- Purpose: keep rain on an open landing floor, so that it leaves by four drains and not over the edge onto drives and electronics.
- Datum: centre of the floor's top face. The floor is 606 mm square; one kerb runs along each side and they meet at the corners.
- Above: a rim with a 610 mm square opening, which drips from its edge. With the bars off, the floor lifts out through it for service, kerb and all.
- Drains: 16 mm flanges at (±275, ±275) mm.
- Moving neighbours: centring bars cross the kerb with their undersides 7 mm above the floor. Carriages run alongside from 309.5 mm outward.
- Load: none but water and an occasional brush of a hand.
- Sun, rain, -10 to +40 °C.
- Quantity: 4,800 a year.

Drops fall from the rim at 305 mm, but the floor ends at 303 mm. A plain upright strip on the floor would miss them, so the kerb has to lean outward past the floor's edge.

The section has a flat foot, 2 mm thick, from 288 to 300 mm, for glueing. From it a lip rises outward to 307 mm. Its upper face slopes back at about 25°, so what lands there runs in towards the drains. The lip is 5.5 mm high, which leaves 1.5 mm under the bars and 2.5 mm to the carriages. The foot stays 5 mm clear of the drain flanges.

The drip sets that reach. A drop is some 4 mm wide, so under the rim's edge it extends 2 mm outward, to 307 mm, and the crest and the nose below it both lie there. With a crest at 305.4 mm, only 0.4 mm beyond the edge, nearly half of the drop would land outside it and run off towards the drives.

EPDM stands sun and frost, and yields if a bar or a hand touches it, or the rim's edge as the floor lifts out. The constant section is extruded by the metre, then cut at 45° so that four lengths close the corners.

The model, in FreeCAD:

```python
"""Floor kerb for one side, along X. Y = 0 lies under the rim's edge, 305 mm out from the floor's centre, with +Y outward; Z = 0 is the floor's top face."""

import math

import FreeCAD as App
import Part
from FreeCAD import Vector

LEG = 40
OPENING = 610
SEAL_W = 17
SEAL_LIP = [(-SEAL_W, 0), (-5, 0), (2, 4.5), (2, 5.5), (-5.6, 2), (-SEAL_W, 2)]  # section: outward from the rim's edge, up from the floor; nose and crest reach half a drop's width out


def polygon(points):
    return Part.Face(Part.makePolygon([*points, points[0]]))


length = OPENING
mitres = (45, 45)

reach = length / 2 + LEG
section = polygon([Vector(-reach, y, z) for y, z in SEAL_LIP])
piece = section.extrude(Vector(2 * reach, 0, 0))

# plan between the mitred ends, longer on the outward side
left, right = (math.tan(math.radians(mitre)) for mitre in mitres)
inner, outer = -SEAL_W - LEG, LEG
plan = polygon([
    Vector(-length / 2 - inner * left, inner, -LEG),
    Vector(length / 2 + inner * right, inner, -LEG),
    Vector(length / 2 + outer * right, outer, -LEG),
    Vector(-length / 2 - outer * left, outer, -LEG),
])
piece = piece.common(plan.extrude(Vector(0, 0, 2 * LEG)))

result = piece
Part.show(result)
```
